One bracket must carry the left eye of an animatronic head and the outer pivot of its lids. Datum: the eye's centre; x outward, y back, z up. Twenty a year.

- The eye is a 35 mm ball, open behind through a 29 mm bore. It pans ±30° about z on a bush whose lower end is at z = -2.85, held by an M2 screw from above.
- The lid pin, 1.2 mm, lies on the x axis. The lids reach x = 21.1. Two M1.6 screws at z = ±2 trap the pin's head at x = 23.3.
- The pan lever passes backward above z = 5.7; a pushrod runs about 8 mm below centre.
- The deck is at z = -12.5. It has 1.5 mm dowels at (7.75, 30.6) and (7.75, 43.4), and M2 threads at y = 34 and 40. A servo stands behind y = 54.

A jammed lid loads the pin with 20 N fore and aft. The eye must return to its place after removal.

Three places have to be joined round a moving ball: the lid pin outside, the pan bush inside and the deck behind. One strip of 2 mm 5052-H32 aluminium, laser-cut and bent four times, reaches all three without a joint.

The cheek stands at x = 21.3, 0.2 mm off the lids. It bends in behind the eye to a back wall at y = 25. At 8 mm high it stays 1.7 mm below the level of the pan lever. A 6 mm tongue runs forward into the bore, with an M2 thread at the centre. A 5.5 mm leg goes down to the foot.

Leg and foot are the weakest places. With 20 N at the pin the leg bends with about 63 MPa and twists with about 50; the foot sees about 120 at its front dowel hole. The alloy yields at 190.

The front dowel has a 1.52 mm reamed hole and the rear one a slot 1.9 mm long, so an error in their spacing can't jam the foot. Holes are made in a jig after bending, because bends scatter more than the pivots allow.

The model, in FreeCAD:

```python
"""Left yoke. About the eye's centre: the lids' outer pivot block, bent in behind the eye, with a tongue into the ball and a foot dowelled to the deck."""

from math import cos, radians, tan

import FreeCAD as App
import Part
from FreeCAD import Vector

PLATE = 2
PLATE_R = 2
M2 = 2
M2_FREE = 2.2
M16 = 1.6
DOWEL_SLIP = 1.52
DOWEL_SLOT = 1.9  # the rear dowel stands in a slot so long, which points at the front one and takes up the error in their distance
DECK_Z = 91.5
DECK_TOP = DECK_Z + PLATE
EYE_Z = 106
CROSS_H = 5.7
YOKE_X, YOKE_H, YOKE_FRONT, YOKE_KNEE, YOKE_ANGLE = 21.3, 8, 3, 9.5, 30  # from the eye's centre
YOKE_BACK, YOKE_LEG_X, YOKE_LEG_W, YOKE_HEEL = 25, 7.75, 5.5, 46
YOKE_HOLES, YOKE_DOWELS = (34, 40), (30.6, 43.4)
TONGUE_W = 6
PIN_SCREW_Z = 2
LID_PIN_HOLE = 1.25
X, Z = Vector(1, 0, 0), Vector(0, 0, 1)
SIDES = (1, -1)
YZ = App.Rotation(Vector(1, 1, 1), 120)  # turns x to y, y to z and z to x


def folded(points, t, r, width):
    """Sheet t thick, bent with inside radius r along a middle line in XY, its width centred on that plane."""
    p = [Vector(x, y, -width / 2) for x, y in points]
    runs = [(b - a).normalize() for a, b in zip(p, p[1:])]
    normals = [Z.cross(d) for d in runs]
    mitres = [normals[0], *((a + b) * (1 / (1 + a.dot(b))) for a, b in zip(normals, normals[1:])), normals[-1]]
    outlines = []
    for side in SIDES:
        q = [a + m * (side * t / 2) for a, m in zip(p, mitres)]
        edges = []
        start = q[0]
        for a, b, knee in zip(runs, runs[1:], q[1:]):
            left = a.cross(b).z > 0
            radius = r if left == (side > 0) else r + t
            half = a.getAngle(b) / 2
            first = knee - a * (radius * tan(half))
            last = knee + b * (radius * tan(half))
            middle = knee + (b - a).normalize() * (radius / cos(half) - radius)
            edges.append(Part.LineSegment(start, first).toShape())
            edges.append(Part.Arc(first, middle, last).toShape())
            start = last
        edges.append(Part.LineSegment(start, q[-1]).toShape())
        outlines.append(edges)
    head, tail = [
        Part.LineSegment(p[k] + mitres[k] * (t / 2), p[k] - mitres[k] * (t / 2)).toShape() for k in (0, -1)
    ]
    section = Part.Face(Part.Wire([*outlines[0], tail, *reversed(outlines[1]), head]))
    return section.extrude(Vector(0, 0, width))


def drill(d, centre, axis=Z):
    """Cutter for a hole through the plate whose middle is at centre."""
    return Part.makeCylinder(d / 2, 2 * PLATE, centre - axis * PLATE, axis)


def slot(length, width, centre):
    """Cutter for a slot along y through the plate whose middle is at centre."""
    c = centre - Z * PLATE
    r, e = width / 2, (length - width) / 2
    p = [c + Vector(x, y, 0) for x, y in ((r, -e), (r, e), (-r, e), (-r, -e))]
    outline = Part.Wire([
        Part.LineSegment(p[0], p[1]).toShape(),
        Part.Arc(p[1], c + Vector(0, e + r, 0), p[2]).toShape(),
        Part.LineSegment(p[2], p[3]).toShape(),
        Part.Arc(p[3], c - Vector(0, e + r, 0), p[0]).toShape(),
    ])
    return Part.Face(outline).extrude(Vector(0, 0, 2 * PLATE))


side, back = YOKE_X + PLATE / 2, YOKE_BACK + PLATE / 2
corner = side - (back - YOKE_KNEE) * tan(radians(YOKE_ANGLE))
tongue, sole = -(CROSS_H + PLATE) / 2, DECK_TOP - EYE_Z + PLATE / 2

yoke = folded([(side, -YOKE_FRONT), (side, YOKE_KNEE), (corner, back), (-TONGUE_W / 2, back)], PLATE, PLATE_R, YOKE_H)
relief = Part.makeBox(
    YOKE_H + 1, 2 * PLATE, YOKE_H,
    Vector(YOKE_LEG_X - YOKE_LEG_W / 2 - (YOKE_H + 1), back - PLATE, -0.5 - YOKE_H),
)  # relief for the tongue's bend
yoke = yoke.cut(relief)

tongue_sheet = folded([(back, 0), (back, tongue), (0, tongue)], PLATE, PLATE_R, TONGUE_W)
tongue_sheet = tongue_sheet.transformed(App.Placement(Vector(0, 0, 0), YZ).toMatrix())
foot = folded([(back, 0), (back, sole), (YOKE_HEEL, sole)], PLATE, PLATE_R, YOKE_LEG_W)
foot = foot.transformed(App.Placement(Vector(YOKE_LEG_X, 0, 0), YZ).toMatrix())
tip = Part.makeCylinder(TONGUE_W / 2, PLATE, Vector(0, 0, tongue - PLATE / 2))
yoke = yoke.multiFuse([tongue_sheet, foot, tip]).removeSplitter()

holes = [drill(M2, Vector(0, 0, tongue))]
for d, ys in ((M2_FREE, YOKE_HOLES), (DOWEL_SLIP, YOKE_DOWELS[:1])):
    holes += [drill(d, Vector(YOKE_LEG_X, y, sole)) for y in ys]
holes.append(slot(DOWEL_SLOT, DOWEL_SLIP, Vector(YOKE_LEG_X, YOKE_DOWELS[1], sole)))
holes.append(drill(LID_PIN_HOLE, Vector(side, 0, 0), X))
for z in (PIN_SCREW_Z, -PIN_SCREW_Z):
    holes.append(drill(M16, Vector(side, 0, z), X))
for hole in holes:
    yoke = yoke.cut(hole)

result = yoke.removeSplitter()
Part.show(result)
```
